- A grapple shell is moved by a pin that carries a cylinder in the middle and a link at each side. This part holds the pin outside the link.
- Datum: the shell's pivot, shell open; outward, then up.
- Pivot pin: 70 in diameter at (0, 0).
- Link pin: 60 in diameter at (-68, 138).
- Cross tube of the shell: 127 in diameter at (116, 72), welded.
- Across the grapple: the link ends 159 from the middle and the opening in the frame, through which it swings, ends at 208; the link pin's head and cap need 20 of this.
- Load: up to 155 kN at the link pin, along the link, when one shell does all the gripping.
- The pins must slide in through several plates in line.
- Per year: 300.

At 155 kN the link pin presses on its bore with 155,000 / (18 × 60) = 144 MPa, and the edge of such an eye sees a few times that. S355 would yield, so the lever is cut from wear steel 450 HB, 20 thick. It starts 1 outside the link and leaves 28 for the pin's ends.

The plate joins three points. Round the link pin it has a radius of 55, a rim of 25; round the pivot 62, a rim of 27. Bearing on the pivot pin as well, it passes much of the force straight there and not through the weld.

It straddles half the cross tube, which gives 200 of weld on each face, and its tips are 8 blunt so that they do not burn away.

Both bores are cut small and finished in line with the other plates after welding. A chamfer of 1 leads the pins in.

CAD program (CadQuery, mm):

```python
"""Right outer lever."""

from math import acos, atan2, cos, degrees, hypot, radians, sin
import cadquery as cq


def polar(r, angle, centre=(0, 0)):
    return centre[0] + r * cos(radians(angle)), centre[1] + r * sin(radians(angle))


LEVER_EYE = (-68, 138)  # cylinder pin of each shell; on the right it carries the links too
EDGE = 1  # lead-in chamfer
TUBE_AT, TUBE_D = (116, 72), 127
TOE = 8  # blunt end of a plate on the tube
LEVER_HUB_R = 62
LEVER_EYE_R = 55
LEVER_TOES = (100, 280)
OUTER_LEVER_T = 20
PIVOT_D = 70
PIN_D = 60


def belt(*wheels):
    """The outline that runs counter-clockwise round circles (x, y, r), from a corner. r = 0 is a corner, r < 0 a hollow."""
    runs = []
    for (x0, y0, r0), (x1, y1, r1) in zip(wheels, wheels[1:] + wheels[:1]):
        out = degrees(atan2(y1 - y0, x1 - x0) - acos((r0 - r1) / hypot(x1 - x0, y1 - y0)))
        runs.append((polar(r0, out, (x0, y0)), polar(r1, out, (x1, y1))))
    outline = cq.Workplane("XY").moveTo(*runs[0][0])
    for (start, end), following, wheel in zip(runs[:-1], runs[1:], wheels[1:]):
        outline = outline.lineTo(*end)
        if wheel[2]:
            outline = outline.tangentArcPoint(following[0], relative=False)
    return outline.close()


def is_rim(edge, *diameters):
    """Whether an edge is the rim of a bore of one of these diameters."""
    return edge.geomType() == "CIRCLE" and any(abs(2 * edge.radius() - d) < 0.01 for d in diameters)


HUB = (0, 0, LEVER_HUB_R)
UPPER = (*LEVER_EYE, LEVER_EYE_R)
HUB_BORE = ((0, 0), PIVOT_D)
UPPER_BORE = (LEVER_EYE, PIN_D)

first, last = [(*polar(TUBE_D / 2 + TOE, angle, TUBE_AT), 0) for angle in LEVER_TOES]
plate = belt(first, UPPER, HUB, last).extrude(OUTER_LEVER_T)
for at, d in [(TUBE_AT, TUBE_D), HUB_BORE, UPPER_BORE]:
    tool = cq.Workplane("XY").moveTo(*at).circle(d / 2).extrude(OUTER_LEVER_T)
    plate = plate.cut(tool)

result = plate.edges().filter(lambda e: is_rim(e, PIVOT_D, PIN_D)).chamfer(EDGE)
```
